Skeleton of a robot hand's palm. Millimetres from the wrist axis; palm faces -y; pairs are (x, z). 300 a year.

1. Flange: face z 8.8, spigot 16 × 2.5, M3 at x ±10.5, y ±8.5. A socket in the spigot, 14.8 across, reaches z 13.3; one of its leads crosses to the front boards near (4, 19).
2. Finger knuckles: (34.5, 120.5), (11.5, 124.5), (-11.5, 120.5), (-34.5, 116.5). Each module has a 4-wide web ending at y -4.5, M2 threads 28.8 and 55.5 below its knuckle, and leads crossing 60 below.
3. Thumb servo: axis along y at (24.9, 38.5), face y 1.95, 20.5 high, tail 25 toward -x, M2 at (1.9, 30.3) and (1.9, 46.7). The thumb moves before it, on a 16 horn; its bracket sweeps a radius of 17.1 round the axis, up to y -0.4.
4. Front boards, y -8.2: M2 at (-8, -26.5) and (8, -47) from each knuckle; (-39, 52), (2, 52), (-39, 33.5), (-13.5, 19).
5. Rear board, y -1.2: M2 at (-35.5, 51.6), (-7, 51.3), (-7, 25.3). Joining header 12 × 4 at (-17, 48.8). Other headers' pins stand 2.5 out of the boards toward the plate, round (0.5, 35.9) in front and (-13.8, 26.5) behind.
6. Shells, 91 apart inside from z 35 up and narrowing to 29.7 at the flange, can hold its sides near z 110.
7. Load: 10 N per finger, 85 above knuckles.

One milled plate of 7075, 3 mm thick, lies between the front boards and the finger modules. Each finger's web drops into a slot 4.06 mm wide and 1.3 mm deep, so the slot sets its direction and two M2 screws only hold it.

The foot is a block 28 × 23.6 × 5 mm with the spigot's bore. Just above it the plate is weakest: the bore leaves two strips, together about 15.2 mm wide. Four fingers at 10 N bend them with 7.6 N m, or 6 × 7,640 / (15.2 × 3²) = 335 MPa, against a yield of about 500. Two ears therefore run up the sides, where the shells can hold them and take a share.

The thumb servo sits in a pocket with 0.03 mm of play. Walls 2.5 to 2.9 mm thick at its sides and tail keep it from tilting on its two screws. Bosses 2 mm high carry the boards, and windows pass the motor leads and the header.

CAD program (build123d, mm):

```python
"""Palm frame. Carries the four fingers, the thumb and all boards. It stands on the flange, and the shells hold its two ears."""

import math
from build123d import *

POINT = 0.3  # a drill's point, in diameters
CLEAR = {1.6: 1.8, 2: 2.2, 2.5: 2.7, 3: 3.4}  # clearance holes
HEAD = {1.6: 3, 2: 3.8}
FINGER_PITCH, KNUCKLE_Z, SETBACK = 23, 124.5, 4
FINGERS = {"index": (1.5 * FINGER_PITCH, KNUCKLE_Z - SETBACK), "middle": (0.5 * FINGER_PITCH, KNUCKLE_Z),
           "ring": (-0.5 * FINGER_PITCH, KNUCKLE_Z - SETBACK), "little": (-1.5 * FINGER_PITCH, KNUCKLE_Z - 2 * SETBACK)}
WEB = 2
WEB_FRONT = -4.5
BASE_SCREWS_Z = (-28.8, -55.5)
PALM_HALF = 47
WALL = 1.5
NECK_Z = 8.8
SIDE_RIM_Z = (111.3, 114.5)
SIDE_SCREW_Y, SIDE_SCREW_DROP = 0.4, 3
SPIGOT_D = 16
FOOT_SCREWS = [(sx * 10.5, sy * 8.5) for sx in (-1, 1) for sy in (-1, 1)]
FOOT_H = 5
FRAME_Y, FRAME_TOP, FRAME_EDGE, STANDOFF = (-6.2, -3.2), -21, [(26, 21), (40, 29)], 2
FOOT_HALF, WINDOW, WINDOW_Z, PIN_RELIEF = (14, 11.8), (14, 4), -60.25, 2
DRIVER_Z = -37
DRIVER_HOLES = [(-8, 10.5), (8, -10)]
MAIN_AT = (-18.5, 35.5)
MAIN_HOLES = [(-20.5, 16.5), (20.5, 16.5), (-20.5, -2), (5, -16.5)]
MAIN_SOCKETS = {"little": (-14, 12.5), "ring": (-8.4, 12.5), "middle": (8.4, 12.5), "index": (14, 12.5), "palm": (-20, 7), "thumb": (19, 0.4), "host": (13, -15.5)}
POWER_AT = (-23.5, 38.3)
POWER_HOLES = [(12, 13.3), (-16.5, 13), (-16.5, -13)]
POWER_SOCKETS = {"wrist": (-9.7, -11.8), "thumb": (-16.2, 0)}
STACK_AT = (-17, 48.8)
THUMB_ROOT = (24.9, -28, 38.5)
SERVO_TAIL = 25
SERVO_HALF = 10.25
SERVO_T = 11.65
SERVO_HOLES = [(u, s * 8.2) for u in (7.8, -23) for s in (-1, 1)]
HORN_D = 16
HORN_Z = 14
YOKE_T = 2.5
ROOT_SERVO_Y = THUMB_ROOT[1] + SERVO_TAIL + 0.1 + YOKE_T + HORN_Z
ADD = Mode.ADD
CUT = Mode.SUBTRACT
WAY = {"x": Vector(1, 0, 0), "y": Vector(0, 1, 0), "z": Vector(0, 0, 1)}


def plane(axis, at):
    """The sketch plane square to an axis. Its coordinates are (y, z), (x, z) or (x, y)."""
    return {"x": Plane.YZ.offset(at), "y": Plane.XZ.offset(-at), "z": Plane.XY.offset(at)}[axis]


def outline(*corners):
    """A closed profile through corners (u, v), rounded where a radius follows."""
    points, turns = [Vector(*c[:2]) for c in corners], []
    for before, p, after, c in zip(points[-1:] + points, points, points[1:] + points[:1], corners):
        a, b, r = (before - p).normalized(), (after - p).normalized(), c[2] if len(c) > 2 else 0
        half = math.acos(a.dot(b)) / 2
        turns.append((p + a * (r / math.tan(half)), p + (a + b).normalized() * (r / math.sin(half) - r), p + b * (r / math.tan(half))) if r else (p,))
    edges = []
    for turn, following in zip(turns, turns[1:] + turns[:1]):
        edges += [Edge.make_three_point_arc(*turn)] if len(turn) > 1 else []
        edges += [Edge.make_line(turn[-1], following[0])] if (turn[-1] - following[0]).length > 1e-6 else []
    face = Face(Wire(edges))
    return face if face.normal_at().Z > 0 else -face


def rect(u0, u1, v0, v1, r=0):
    return outline((u0, v0, r), (u1, v0, r), (u1, v1, r), (u0, v1, r))


def disc(d, at=(0, 0)):
    return Face(Wire.make_circle(d / 2, Plane((*at, 0))))


def bar(p, q, r):
    """A round-ended bar from p to q."""
    return Pos(*p) * Rot(0, 0, math.degrees(math.atan2(q[1] - p[1], q[0] - p[0]))) * rect(-r, math.dist(p, q) + r, -r, r, r)


def slot(length, width):
    return bar(((width - length) / 2, 0), ((length - width) / 2, 0), width / 2)


def pad(axis, a, b, *profiles, mode=ADD):
    """Extrudes profiles along an axis from a to b into the piece being built."""
    for profile in profiles if mode == ADD else [Compound([f for p in profiles for f in p.faces()])]:
        extrude([plane(axis, a) * face for face in profile.faces()], amount=abs(b - a), dir=WAY[axis] * math.copysign(1, b - a), mode=mode)


def pocket(axis, a, b, *profiles):
    pad(axis, a, b, *profiles, mode=CUT)


def turned(axis, profile, *places, mode=ADD):
    """Revolves a profile of (radius, place along the axis) about each of the places."""
    flip = -1 if axis == "y" else 1
    face = Plane.XZ * outline(*[(r, flip * s, *rest) for r, s, *rest in profile])
    add([plane(axis, 0).location * Pos(*p) * Solid.revolve(face, 360, Axis.Z) for p in places or [(0, 0)]], mode=mode)


def hole(axis, mouth, end, d, *places, blind=False, lead=0):
    """Drilled holes from their mouth to end; a blind one ends in the drill's point. lead: a chamfer or countersink at the mouth."""
    way = math.copysign(1, end - mouth)
    start = [(0, mouth), (d / 2 + lead, mouth), (d / 2, mouth + way * lead)] if lead else [(0, mouth), (d / 2, mouth)]
    turned(axis, [*start, (d / 2, end), (0, end + way * POINT * d * blind)], *places, mode=CUT)


def sunk(axis, mouth, end, size, *places):
    """Clearance holes for countersunk screws."""
    hole(axis, mouth, end, CLEAR[size], *places, lead=(HEAD[size] - CLEAR[size]) / 2)


SIDE_SCREWS = [(side, (SIDE_SCREW_Y, rim - SIDE_SCREW_DROP)) for side, rim in zip((-1, 1), SIDE_RIM_Z)]
ROOT_SEAT_Y = ROOT_SERVO_Y - SERVO_T
ROOT_SCREWS = [(THUMB_ROOT[0] + u, THUMB_ROOT[2] + v) for u, v in SERVO_HOLES[2:]]
BOARD_SCREWS = [(x + u, z + DRIVER_Z + v) for x, z in FINGERS.values() for u, v in DRIVER_HOLES] + [(MAIN_AT[0] + u, MAIN_AT[1] + v) for u, v in MAIN_HOLES]
POWER_SCREWS = [(POWER_AT[0] - u, POWER_AT[1] + v) for u, v in POWER_HOLES]
BASE_SCREWS = [(x, z + dz) for x, z in FINGERS.values() for dz in BASE_SCREWS_Z]
HEADERS = {"thumb": (MAIN_AT[0] + MAIN_SOCKETS["thumb"][0], MAIN_AT[1] + MAIN_SOCKETS["thumb"][1]), "wrist": (POWER_AT[0] - POWER_SOCKETS["wrist"][0], POWER_AT[1] + POWER_SOCKETS["wrist"][1])}

(x, _, z), half = THUMB_ROOT, PALM_HALF - WALL - 0.3
steps = [p for fx, fz in FINGERS.values() for p in ((min(fx + FINGER_PITCH / 2, half), fz + FRAME_TOP), (max(fx - FINGER_PITCH / 2, -half), fz + FRAME_TOP))]
foot = NECK_Z + FOOT_H
with BuildPart() as frame:
    pad("y", *FRAME_Y, outline((-half, 44), (-44, 32), (-28, 21.5), (-14, foot + 1), (-14, foot - 1), (14, foot - 1), (14, foot + 1), *FRAME_EDGE, (half, 40), *steps))
    pad("y", *FRAME_Y, *[outline(*[(side * (half - inward), top - drop) for inward, drop in ((0, 0), (1.5, 0), (5, 18), (0, 18))]) for side, (_, top) in SIDE_SCREWS])
    pad("z", NECK_Z, foot, rect(-FOOT_HALF[0], FOOT_HALF[0], -FOOT_HALF[1], FOOT_HALF[1], 3))
    pad("y", FRAME_Y[1], ROOT_SEAT_Y + 2, outline((-3, foot + 10), (14, foot + 5), *FRAME_EDGE, (40, z + 20), (-3, z + 20)))
    pad("y", FRAME_Y[0] - STANDOFF, FRAME_Y[0], *[disc(4.4, p) for p in BOARD_SCREWS])
    pad("y", FRAME_Y[1], FRAME_Y[1] + STANDOFF, *[bar(p, (-2, p[1]), 2.2) if p[0] > -10 else disc(4.4, p) for p in POWER_SCREWS])
    pad("y", ROOT_SEAT_Y, FOOT_HALF[1], rect(-3, x + HORN_D / 2, z - SERVO_HALF - 2.5, z + SERVO_HALF + 2.5, 1))  # walls at its tail and sides keep the root servo from tilting
    pocket("y", ROOT_SEAT_Y, FOOT_HALF[1], rect(x - SERVO_TAIL - 0.03, 60, z - SERVO_HALF - 0.03, z + SERVO_HALF + 0.03, 1.6))
    pocket("y", -20, ROOT_SEAT_Y - 2, bar((x, z), (70, z), 18), *[bar(p, (x, p[1]), 2.6) for p in ROOT_SCREWS])
    pocket("y", -20, 20, bar((x, z), (70, z), HORN_D / 2 + 0.3), rect(-6, 6, foot + 2.5, foot + 8.2, 2.6), *[Pos(fx, fz + WINDOW_Z) * slot(*WINDOW) for fx, fz in FINGERS.values()],
           Pos(*STACK_AT) * rect(-7, 7, -4.5, 4.5, 1.6))
    pocket("y", FRAME_Y[0], FRAME_Y[0] + PIN_RELIEF, Pos(*HEADERS["thumb"]) * rect(-4.5, 4.5, -7.5, 7.5, 1.6))  # the headers' pins stand 2.5 out of the boards, and end 1.5 from these floors
    pocket("y", FRAME_Y[1] - PIN_RELIEF, FRAME_Y[1], Pos(*HEADERS["wrist"]) * rect(-4.4, 4.4, -5, 5, 1.6))
    pocket("y", WEB_FRONT, FRAME_Y[1], *[rect(fx - WEB - 0.03, fx + WEB + 0.03, fz + WINDOW_Z, fz) for fx, fz in FINGERS.values()])
    hole("z", NECK_Z, foot + 1.5, SPIGOT_D, (0, 0))
    hole("z", NECK_Z, foot, 3, *FOOT_SCREWS)
    sunk("y", ROOT_SEAT_Y - 2, ROOT_SEAT_Y, 2, *ROOT_SCREWS)
    sunk("y", FRAME_Y[0], WEB_FRONT, 2, *BASE_SCREWS)
    hole("y", FRAME_Y[0] - STANDOFF, FRAME_Y[1] + 1, 2, *BOARD_SCREWS)
    hole("y", FRAME_Y[1] + STANDOFF, FRAME_Y[0], 2, *POWER_SCREWS)

result = frame.part
```
